Needed: 10,000 a year of the front housing for a classroom robot's sensor head. It looks at a line on the floor from about 6.5 mm, and at colours and hands. Datum: the head's back plane, z toward the face, in mm.

- Sensor board: 35.5 across, front at z = 4.2, screw holes at (-10, 10) and (10, -10).
- Line sensors at (±8.8, 0), each with a lamp and a detector either side of y = 0. The gap between their views must exceed a 10 mm line.
- Colour and distance chip: emitter at (0, 2.8), detector at (0, 0.1). White lamp at (0, -3.2). Light may reach a detector only by way of the target.
- Status lamp: a guide of 3.68, pressed into a 3.6 hole at (0, 12.5), for a 1.5 wall.
- Back cover: 36.1 across, 1.7 thick, let in flush at z = 0 and screwed from behind with two 1.7 x 6 tapping screws, their heads seated at z = 2.3.
- The head swings about an axis at z = -20, and the floor passes 36.5 from it, or 35.8 once bearings and tyres have settled.
- Children twist the head on with up to 0.5 N m.

Stray light and the floor shape this part. It is a black ABS moulding, 39.6 mm across and 10 mm high. Its face edge is rounded to 1 mm and so sweeps 35.5 mm about the axis, 1 mm clear of the floor, and 0.3 mm once bearings and tyres have settled.

Inside, walls run from the face down to the board round the sensors' lamps and detectors. The line windows are 4.7 x 6.4 mm, with their inner edges 7.3 mm from the middle, because the views spread: from the board, 5.8 mm behind the face and 12.3 mm above the floor, those of windows 6.4 mm square round the sensors would grow to 6.4 x 12.3 / 5.8 = 13.6 mm on the floor, which leaves only 17.6 - 13.6 = 4 mm between them for the 10 mm line. With the edges at 7.3 mm the views lie 2 x (8.8 - 1.5 x 12.3 / 5.8) = 11.2 mm apart. At the board the inner wall stands 1.2 mm from the sensors' middle, which leaves room for lamps and detectors of 1.6 x 0.8 mm. Between each window and the colour chip the wall would be up to 6 mm thick and sink at the face, so it is cored from behind. A 1 mm bar across each window parts its lamp from its detector. The colour chip looks through two small holes with 0.8 mm between them, into a slot that widens to 16 x 6 mm at the face.

Twisting at 0.5 N m takes 0.5 / 0.0396 = 13 N at each of two fingers, so 90 grooves, 0.35 mm deep, give the rim a grip.

Two bosses with blind 1.3 mm pilots take the cover's screws, and two pegs support the board at the other corners. Everything draws straight, without slides.

The part in build123d (millimetres):

```python
"""Puck cup."""

import math
from build123d import *

WALL = 1.5
DRAFT = 0.5
BOARD_T = 0.8
PILOT_D = 1.3
PILOT_POST_R = 1.9
BOARD_DEPTH = 3.4
BOARD_BACK = BOARD_DEPTH + BOARD_T
GUIDE_D = 3.6
PUCK_R, PUCK_H, PUCK_BORE_R, PUCK_DRAFT, PUCK_RIBS, PUCK_GROOVE = 19.8, 10, 18.25, 1, 90, 0.35
SLOT, SLOT_FLOOR, SLOT_FLOOR_Z = (6, 16), (4.2, 11.5), 7
EYE_POCKET, EYE_ROOF = (1.5, -0.7, 5.6), BOARD_BACK + 1.45  # half its width and its two ends
EYES = [(2.8, 1.7), (0.1, 2.1), (-3.2, 3.6)]  # place along the slot and diameter: emitter, detector, white lamp
WINDOW, WINDOW_R, WINDOW_AT, PUCK_LAMP_AT = 6.4, 2, 8.8, 12.5
WINDOW_FROM = 7.3  # inner edge, which keeps the views more than a 10 mm line apart on the floor
CORE_FROM, CORE_TO, CORE_HALF = 3.7, 6.2, 3  # pocket in the thick wall between window and colour chip
WINDOW_BAR, WINDOW_BAR_TO = 1, 7.5
PUCK_SCREWS = [(-10, 10), (10, -10)]
PUCK_PILOT_TO = 8.9


def drafted(sketch, root, tip, mode=Mode.ADD, draft=DRAFT):
    """Extrudes a sketch from the height root to the height tip, narrowing toward the tip by the draft."""
    solids = [Solid.extrude(Pos(0, 0, root) * face, (0, 0, tip - root)) for face in sketch.faces()]
    if draft:
        neutral = Plane((0, 0, root), z_dir=(0, 0, tip - root))
        solids = [s.draft([f for f in s.faces() if abs(f.normal_at().Z) < 0.5], neutral, draft) for s in solids]
    add(solids, mode=mode)


def straight(sketch, root, tip, mode=Mode.ADD):
    drafted(sketch, root, tip, mode, draft=0)


def discs(places, r):
    with BuildSketch() as sketch:
        with Locations(*places):
            Circle(r)
    return sketch.sketch


def patch(x0, x1, y0, y1, r=0):
    with BuildSketch() as sketch:
        with Locations(((x0 + x1) / 2, (y0 + y1) / 2)):
            Rectangle(abs(x1 - x0), abs(y1 - y0))
        if r:
            fillet(sketch.vertices(), r)
    return sketch.sketch


def sensor_windows(grow=0):
    inner, outer = WINDOW_FROM - grow, WINDOW_AT + WINDOW / 2 + grow
    with BuildSketch() as sketch:
        with Locations((-(inner + outer) / 2, 0), ((inner + outer) / 2, 0)):
            RectangleRounded(outer - inner, WINDOW + 2 * grow, WINDOW_R + grow)
    return sketch.sketch


def sensor_funnel():
    with BuildPart() as part:
        for (wide, long), z in ((SLOT_FLOOR, SLOT_FLOOR_Z), (SLOT, PUCK_H + 0.05)):
            with BuildSketch(Plane.XY.offset(z)):
                SlotOverall(long, wide, rotation=90)
        loft(ruled=True)
    return part.part


deck = PUCK_H - WALL
with BuildPart() as part:
    drafted(discs([(0, 0)], PUCK_R), 0, PUCK_H, draft=PUCK_DRAFT)
    fillet(part.edges().sort_by(Axis.Z)[-1], 1)
    drafted(discs([(0, 0)], PUCK_BORE_R), 0, deck, Mode.SUBTRACT, draft=PUCK_DRAFT)
    # Walls stand on the board round each lamp and detector, so that light passes between them only by way of the floor
    with BuildSketch() as baffle:
        SlotOverall(SLOT[1] + 1.4, SLOT[0] + 1.4, rotation=90)
        RectangleRounded(2 * WINDOW_AT + WINDOW + 2, WINDOW + 2, WINDOW_R + 1)
    drafted(baffle.sketch, deck, BOARD_BACK)
    drafted(sensor_windows(), PUCK_H, BOARD_BACK, Mode.SUBTRACT, draft=3)
    for side in (1, -1):
        drafted(patch(side * (WINDOW_FROM - 0.2), side * (WINDOW_AT + WINDOW / 2 + 0.2), -WINDOW_BAR / 2, WINDOW_BAR / 2), BOARD_BACK, WINDOW_BAR_TO)
        drafted(patch(side * CORE_FROM, side * CORE_TO, -CORE_HALF, CORE_HALF, 0.5), BOARD_BACK, deck, Mode.SUBTRACT)
    add(sensor_funnel(), mode=Mode.SUBTRACT)
    straight(patch(-EYE_POCKET[0], *EYE_POCKET, 0.2), BOARD_BACK, EYE_ROOF, Mode.SUBTRACT)
    for y, d in EYES[:2]:
        straight(discs([(0, y)], d / 2), SLOT_FLOOR_Z, EYE_ROOF, Mode.SUBTRACT)
    drafted(discs([(0, EYES[2][0])], EYES[2][1] / 2), SLOT_FLOOR_Z, BOARD_BACK, Mode.SUBTRACT, draft=5)
    straight(discs([(0, PUCK_LAMP_AT)], GUIDE_D / 2), deck, PUCK_H, Mode.SUBTRACT)
    # Bosses and rests for the board
    drafted(discs(PUCK_SCREWS, PILOT_POST_R - 0.15), deck, BOARD_BACK)
    drafted(discs([(-x, y) for x, y in PUCK_SCREWS], 0.8), deck, BOARD_BACK)
    straight(discs(PUCK_SCREWS, PILOT_D / 2), BOARD_BACK, PUCK_PILOT_TO, Mode.SUBTRACT)
    # Grooves between the grip's ribs
    with Locations(*[Rot(0, 0, k * 360 / PUCK_RIBS) * Pos(PUCK_R, 0, 0) * Rot(0, -PUCK_DRAFT, 0) for k in range(PUCK_RIBS)]):
        Box(PUCK_GROOVE * math.sqrt(2), PUCK_GROOVE * math.sqrt(2), 3 * PUCK_H, rotation=(0, 0, 45), mode=Mode.SUBTRACT)

result = part.part
```
